Please design the threaded seat that joins a laboratory stand's upright rod to its base.

The base is a solid bar of stainless steel 304, 30 mm high, with a 16 mm hole drilled through from its top face, which is the datum. The rod is of stainless steel 303, 16 mm in diameter, and has a flat shoulder with a 0.5 mm chamfer round its edge. Below the shoulder is an M10 x 1.5 stud, 16 mm long, with a 3.15 mm relief. The user screws it in and removes it for storage.

The rod carries an arm. A 50 N push, 126 mm from the rod, and the arm's own weight bend the joint with about 7.3 N m. The seat must keep the rod upright and never come loose from the base. Water and ethanol may run over it. 3,000 a year.

The seat has to become one with the base, so it is turned from the same 304 stainless and welded in.

The body is 15.9 mm in diameter and reaches 19 mm into the 16 mm hole, which holds it upright during welding. A 0.5 mm chamfer at its lower end helps it in. On top sits a collar, 20 mm across and 3 mm high. It stops the body at the right depth and gives the rod's 16 mm shoulder a full flat seat.

The M10 thread goes right through, 22 mm in all, so the 16 mm stud cannot touch bottom before the shoulder seats. The rod's chamfer leaves its shoulder a flat of 7.5 mm radius. Bending of 7.3 N m over that radius pulls the stud with about 970 N. At its 7.8 mm relief that is 20 MPa, so the thread has ample reserve.

Stud and seat are both austenitic stainless, and such threads can gall and seize when they are screwed in and out dry. The user could then no longer take the rod off for storage. So the stud is coated with anti-seize grease before it is first screwed in, and the stand's instructions tell the user to grease it again whenever water or ethanol has washed it off.

CAD program (build123d, mm):

```python
"""Rod socket."""

from build123d import *

COLLAR_D, COLLAR_H = 20, 3
BUSH_D, BUSH_L = 16, 22
ROD_THREAD = 10  # the rod's stud goes in with anti-seize grease


def turned(*corners, mode=Mode.ADD):
    """Revolves corners (diameter, z) or (diameter, z, corner radius) about z."""
    with BuildSketch(Plane.XZ) as section:
        Polygon(*[(c[0] / 2, c[1]) for c in corners], align=None)
        for d, z, r in (c for c in corners if len(c) == 3):
            fillet(section.vertices().sort_by_distance((d / 2, z, 0))[0], r)
    return revolve(section.sketch, Axis.Z, mode=mode)


with BuildPart() as socket:
    turned((ROD_THREAD, COLLAR_H), (COLLAR_D - 1, COLLAR_H), (COLLAR_D, COLLAR_H - 0.5), (COLLAR_D, 0), (BUSH_D - 0.1, 0),
           (BUSH_D - 0.1, COLLAR_H - BUSH_L + 0.5), (BUSH_D - 1.1, COLLAR_H - BUSH_L), (ROD_THREAD, COLLAR_H - BUSH_L))

result = socket.part
```
